A coil of 0.95 mm wire is wound straight onto each stator tooth, and this part guides and insulates it where it turns round the tooth's end. The tooth is 11 mm wide between radii 42.5 and 53 from the motor's axis, teeth stand 30° apart, and a 2 mm hole at radius 55.5 runs into the stack; a sleeve of 0.25 mm film round each coil side keeps the wire off the iron in the slot, and stands 2.5 mm out of the stack, close beside the tooth's flanks; the winding builds up 7.6 mm at its outer end, a circuit board will rest 12 mm above the stack, and other parts fill the space inside radius 40.5. It sees winding tension, then an oven at 150 °C. Both ends of twelve teeth need one: 480,000 a year.

Winding loads it before any resin supports it, so it needs stiffness as well as insulation. Glass-filled PBT melts well above the 150 °C oven and moulds cheaply in these numbers.

A saddle covers the tooth's end, 11 mm wide and 3.5 mm high, with edges rounded to 1 mm so that the wire isn't bent sharply. It is hollow toward the stack, which keeps its walls near the 1.1 mm of the rest.

Two cheeks hold the turns. They stand 12 mm high: the wire reaches 3.5 + 7.6 = 11.1 mm, and the board rests clear of it. Each cheek stops 0.3 mm short of its sector's edge, so neighbours never touch. The inner one begins at radius 41.35, outside the parts there.

A foot behind the outer cheek carries a tapered peg, 3 mm long, that drops into the stack's hole and sets the part's place. The peg is round and 0.06 mm loose, so alone it lets the part swing or lift: during winding, a jaw of the winding machine must press the foot onto the stack and lie flat against the back of the outer cheek.

CAD program (build123d, mm):

```python
"""Insulator. The end of a coil former: a hollow saddle between two cheeks on the tooth's end (z = 0), and a peg that enters the stack.

It is drawn upside down: the stack lies above z = 0, and the cheeks reach down to z = -12. The motor's axis is at x = 0, y = 0, and the tooth lies along x.
"""

from math import cos, radians, tan
from build123d import *

DRAFT = 1
TEETH = 12
TOOTH_W = 11
TOOTH_TIP = 42.5
TOOTH_ROOT = 53
FORMER_WALL, FORMER_PLAY, FORMER_GAP, SADDLE, SADDLE_R, CHEEK_H = 1.1, 0.05, 0.3, 3.5, 1, 12
PEG_R, PEG_HOLE, PEG_L, PEG_FOOT = 55.5, 2, 3, (5, 1.5)
ON_FLOOR = (Align.CENTER, Align.CENTER, Align.MIN)


def lean(height, angle):
    return height * tan(radians(angle))


def outline(*corners, plane=Plane.XY):
    """A closed sketch through corners; a third number rounds that corner."""
    clockwise = sum(a[0] * b[1] - a[1] * b[0] for a, b in zip(corners, corners[1:] + corners[:1])) < 0
    with BuildSketch() as sketch:
        with BuildLine():
            Polyline(*[c[:2] for c in corners[::-1 if clockwise else 1]], close=True)
        make_face()
        for corner in (c for c in corners if len(c) > 2):
            fillet(sketch.vertices().sort_by_distance((*corner[:2], 0))[0], corner[2])
    return plane * sketch.face()


HALF_SLOT = 180 / TEETH


def slot_side(x, gap):
    """How far from its own axis a tooth's share of the slot reaches at x, less a gap."""
    return lean(x, HALF_SLOT) - gap / cos(radians(HALF_SLOT))


CHEEKS = (TOOTH_TIP - FORMER_PLAY - FORMER_WALL, TOOTH_ROOT + FORMER_PLAY)
PEG_FOOT_END = PEG_R + PEG_HOLE / 2 + 0.7


def saddle_core():
    with BuildPart() as core:
        with BuildSketch():
            with Locations(((TOOTH_TIP + TOOTH_ROOT) / 2, 0)):
                RectangleRounded(TOOTH_ROOT - TOOTH_TIP - 0.4, TOOTH_W - 2 * FORMER_WALL - 0.2, 0.8)
        extrude(amount=FORMER_WALL + 0.2 - SADDLE, taper=DRAFT)
    return core.part


with BuildPart() as insulator:
    with BuildSketch(Plane.YZ.offset(CHEEKS[0] + FORMER_WALL / 2)) as saddle:
        Rectangle(TOOTH_W, SADDLE, align=(Align.CENTER, Align.MAX))
        fillet(saddle.vertices().group_by(Axis.Y)[0], SADDLE_R)
    extrude(amount=CHEEKS[1] - CHEEKS[0])
    for x in CHEEKS:
        wide = slot_side(x, FORMER_GAP)
        extrude(outline((x, -wide), (x + FORMER_WALL, -wide), (x + FORMER_WALL, wide), (x, wide)), -CHEEK_H, taper=0.6)
    with Locations((CHEEKS[1] + FORMER_WALL / 2, 0)):
        Box(PEG_FOOT_END - CHEEKS[1] - FORMER_WALL / 2, *PEG_FOOT, align=(Align.MIN, Align.CENTER, Align.MAX))
    with Locations((PEG_R, 0)):
        Cone(PEG_HOLE / 2 - 0.03, PEG_HOLE / 2 - 0.15, PEG_L, align=ON_FLOOR)
    add(saddle_core(), mode=Mode.SUBTRACT)

result = insulator.part
```
